A 480 V breaker bolts flat to a steel back plate. Ten live screw heads and three arc vents open toward that plate, and this part shuts them off from it.

Positions are from the case's centre line (x) and its load end (y), in mm.

- Screw wells, 8.6 across: x -36.7, -1.8 and 33.1 at y 37.5; x 0 and ±34.9 at y 106.8; x ±5.5 at y 58 and 86.
- The heads end 2.1 from the back plate. The case must still sit flat; its back may be recessed.
- Keep 8 of surface between any well and the part's edge.
- Vent channels 18.4 wide, at x 0 and ±34.9, run from y 134.5 to the open end at 160.3. Cover at least the first 20 and leave the end face open.
- Leave free the 6.3 mounting holes at x ±17.45 and ±52.35, y 18.25 and 142.05.
- 40 °C air, with short bursts of hot gas.
- 60,000 a year.

The job is insulation over a flat area, so a flat sheet does it. I cut it on a steel-rule die from adhesive-backed, flame-retardant polycarbonate. The adhesive needs no screws, which would be more metal facing the plate.

- **Thickness 1.5:** it lies flush in a recess of the same depth and stays 0.6 clear of the screw heads.
- **Body 98 x 109.5:** it covers all ten wells. The closest, at x -36.7, has its rim at 41, which leaves the 8 of surface to the edge at 49.
- **Three tabs, 22 wide:** they cover the vent channels up to y 156, which is 21.5 of their length. Each laps its channel by 1.8 a side, where it is glued. The end face stays open, so gas leaves upward.
- **Gaps beside the tabs:** the upper mounting holes lie there, 3.3 clear of the tabs' sides.

The corners have a radius of 1.5.

CAD program (CadQuery, mm):

```python
"""Back shield."""

import cadquery as cq

PITCH = 34.9
POLES = (-PITCH, 0, PITCH)
FLUE_W = 22
SHIELD_W, SHIELD_Y, SHIELD_TAB_Y, SHIELD_T = 98, (23.5, 133), 156, 1.5  # keeps live screw heads and exhaust off the panel


shield = (
    cq.Workplane("XY")
    .center(0, sum(SHIELD_Y) / 2)
    .rect(SHIELD_W, SHIELD_Y[1] - SHIELD_Y[0])
    .extrude(SHIELD_T)
)
tabs = (
    cq.Workplane("XY")
    .pushPoints([(x, SHIELD_Y[1]) for x in POLES])
    .rect(FLUE_W, 2 * (SHIELD_TAB_Y - SHIELD_Y[1]))
    .extrude(SHIELD_T)
)
shield = shield.union(tabs).edges("|Z").fillet(1.5)

result = shield
```
